In a drone's camera gimbal this bracket joins the pan motor to the roll motor. The two axes cross at the origin: pan is z, roll is y, and the lens looks to +y.

- Pan motor: its turning face looks down at z 44.
- Roll motor: its fixed rear face is at y -49, and it lies in front of the bracket.
- Both motors are 28 mm across, with four M2 threads on a 16 mm circle at 45° and a hollow shaft. The cable bush in each shaft's mouth needs a 7 mm hole.
- Four thin cables come down from the pan shaft. Most go on into the roll shaft from behind, so they must get past the bracket without a sharp edge.
- Roll motor, camera and the rest weigh 0.2 kg, close to the pan axis. A hard landing makes that 8.4 N.
- 150 a year, outdoors.

Two motor faces at right angles ask for an L. I cut a strip of 2 mm 5052 by laser and fold it once; this alloy takes the 2 mm inside radius well, and 150 a year pay for no special tool.

From the outer corner it is 51 mm to the pan holes and 44 mm to the roll holes. The strip is 24 mm wide with round ends, which covers the screw circle and stays inside the motor's 28 mm.

A third 7 mm hole, 12 mm down the upright, takes a bush. Through it the cables pass to the back and then forward into the roll shaft.

That hole is the weak section. The hanging weight makes 8.4 × 49 = 412 N mm in the upright. The remaining 17 × 2 mm has a section modulus of 11.3 mm³, so the stress is 36 MPa, low for 5052-H32.

The model, in CadQuery:

```python
"""Pan arm.

The origin lies in the middle of the outer corner, at y -51, z 44 in the brief.
x runs forward to the pan holes (the brief's +y), and z down to the roll holes (the brief's -z).
"""

import math
import cadquery as cq

M2_CLEAR = 2.2
GIMBAL_MOTOR_H = 13
GIMBAL_PCD = 16
YOKE_T, YOKE_W, YOKE_BEND_R, YOKE_CABLE_AT = 2, 24, 2, 12
BUSH_D = 7
PAN_ARM_H = 44
ROLL_ARM_REACH = 36
PAN_ARM_L = ROLL_ARM_REACH + GIMBAL_MOTOR_H + YOKE_T


def polar(r, angle):
    return r * math.cos(math.radians(angle)), r * math.sin(math.radians(angle))


GIMBAL_HOLES = [polar(GIMBAL_PCD / 2, a) for a in (45, 135, 225, 315)]


def motor_holes(plane):
    return (
        plane.circle(BUSH_D / 2).extrude(YOKE_T)
        .union(plane.pushPoints(GIMBAL_HOLES).circle(M2_CLEAR / 2).extrude(YOKE_T))
    )


foot = PAN_ARM_L
upright = PAN_ARM_H

arm = (
    cq.Workplane("XZ")
    .polyline([(0, 0), (foot, 0), (foot, YOKE_T), (YOKE_T, YOKE_T), (YOKE_T, upright), (0, upright)])
    .close()
    .extrude(YOKE_W / 2, both=True)
)
arm = arm.edges("|Y").edges(cq.selectors.NearestToPointSelector((YOKE_T, 0, YOKE_T))).fillet(YOKE_BEND_R)
arm = arm.edges("|Y").edges(cq.selectors.NearestToPointSelector((0, 0, 0))).fillet(YOKE_BEND_R + YOKE_T)

head = cq.Workplane("YZ", origin=(0, 0, upright))
for plane in (cq.Workplane("XY", origin=(foot, 0, 0)), head):
    arm = arm.union(plane.circle(YOKE_W / 2).extrude(YOKE_T)).cut(motor_holes(plane))

cable_hole = cq.Workplane("YZ", origin=(0, 0, YOKE_CABLE_AT)).circle(BUSH_D / 2).extrude(YOKE_T)

result = arm.cut(cable_hole)
```
